Four wires, each 1.2 mm across, leave a small servo through a notch in its end wall, and this part must keep dust out and a tug on the wires away from their solder joints. The wall is 1.05 mm thick and the notch 5.6 mm wide and 4.4 mm high, closed on its open side by a flat cover; from the notch's centre three wires lie side by side 0.6 mm away from the cover, and the fourth 0.6 mm toward it in the middle. Inside, a circuit board's edge stands 2.37 mm from the wall's outer face, while outside there is 8 x 8 mm of room; we need 50,000 a year.

It has to seal by being squeezed, so I choose a soft TPE, which also runs on ordinary moulding machines.

The neck is 6.0 x 4.8 mm, 0.2 mm over the notch on every side, and the cover presses it home. A collar outside and a flange inside, both 7.4 mm wide, hold it in the wall against a pull either way. The flange is 1 mm thick and ends about 0.3 mm short of the board.

The wires share one T-shaped way, so a single slide in the mould forms it. It is 1.0 mm wide for 1.2 mm wires, a squeeze of a sixth. It grips them over the full 9.4 mm, and how hard a tug that holds must be tested.

Outside, a tapered boot runs out to 7.3 mm and spreads the wires' bend. It stays within the room given.

The part in FreeCAD (millimetres):

```python
"""Grommet. Z runs along the wires, out of the case; z = 0 is the wall's outer face."""

import math

import FreeCAD as App
import Part
from FreeCAD import Vector

WALL = 1.05
COVER_Z = 2.5
LEAD_IN = 0.3
PLAY = 0.1
WIRE_D, RIBBON_Z, FEEDBACK_Z, GROMMET_Z = 1.2, 5.3, 4.1, 4.7
GROMMET_L, COLLAR_L, COLLAR_W, BOOT_W, BOOT_H, BOOT_TAPER = 7.3, 1.3, 7.4, 6.2, 4.3, 2.5
NOTCH_W, KEEPER_L, COLLAR_RISE = 5.6, 1, 0.6
NOTCH_H = 2 * (GROMMET_Z - COVER_Z)
SQUEEZE = 0.2  # of the grommet's neck on each side, and of its way round the wires


def drafted(length, width, radius, z0, z1, angle):
    """A rounded outline raised from z0 to z1, narrowing by the draft angle."""
    inset = (z1 - z0) * math.tan(math.radians(angle))
    root = rounded(length, width, radius).translated(Vector(0, 0, z0))
    end = rounded(length - 2 * inset, width - 2 * inset, radius - inset).translated(Vector(0, 0, z1))
    return Part.makeLoft([root, end], True, True)


def rounded(length, width, radius):
    corners = []
    for i, (sx, sy) in enumerate([(1, 1), (-1, 1), (-1, -1), (1, -1)]):
        centre = Vector(sx * (length / 2 - radius), sy * (width / 2 - radius), 0)
        angles = [math.radians(90 * i + a) for a in (0, 45, 90)]
        corners.append([centre + Vector(radius * math.cos(a), radius * math.sin(a), 0) for a in angles])
    edges = []
    for i, corner in enumerate(corners):
        edges.append(Part.Arc(*corner).toShape())
        edges.append(Part.LineSegment(corner[2], corners[(i + 1) % 4][0]).toShape())
    return Part.Wire(edges)


def slot(start, end, width):
    """A slot's outline round the two centres."""
    along = (end - start).normalize() * (width / 2)
    side = Vector(-along.y, along.x, 0)
    return Part.Wire([
        Part.LineSegment(start - side, end - side).toShape(),
        Part.Arc(end - side, end + along, end + side).toShape(),
        Part.LineSegment(end + side, start + side).toShape(),
        Part.Arc(start + side, start - along, start - side).toShape(),
    ])


def raised(outline, z0, z1):
    return Part.Face(outline.translated(Vector(0, 0, z0))).extrude(Vector(0, 0, z1 - z0))


def wire_way(z0, z1):
    """The ribbon's slot, with the feedback wire beside its middle; it grips all four against a pull."""
    ribbon_y = RIBBON_Z - GROMMET_Z
    feedback_y = FEEDBACK_Z - GROMMET_Z
    ribbon = slot(Vector(-WIRE_D, ribbon_y, 0), Vector(WIRE_D, ribbon_y, 0), WIRE_D - SQUEEZE)
    feedback = slot(Vector(0, feedback_y, 0), Vector(0, feedback_y + WIRE_D / 2, 0), WIRE_D - SQUEEZE)
    return raised(ribbon, z0, z1).fuse(raised(feedback, z0, z1)).removeSplitter()


collar = rounded(COLLAR_W, NOTCH_H + COLLAR_RISE + SQUEEZE, 0.6).translated(Vector(0, (COLLAR_RISE - SQUEEZE) / 2, 0))
boot = drafted(BOOT_W, BOOT_H, 0.9, COLLAR_L, GROMMET_L, BOOT_TAPER)
boot = boot.makeFillet(LEAD_IN, [e for e in boot.Edges if e.CenterOfMass.z > GROMMET_L - 0.01])

# neck and inner flange
neck = WALL + PLAY / 2
neck_w = NOTCH_W + 2 * SQUEEZE
neck_h = NOTCH_H + 2 * SQUEEZE
grommet = raised(collar, 0, COLLAR_L).multiFuse([
    boot,
    Part.makeBox(neck_w, neck_h, neck, Vector(-neck_w / 2, -neck_h / 2, -neck)),
    raised(collar, -neck - KEEPER_L, -neck),
]).removeSplitter()
grommet = grommet.cut(wire_way(-neck - KEEPER_L, GROMMET_L))

result = grommet
Part.show(result)
```
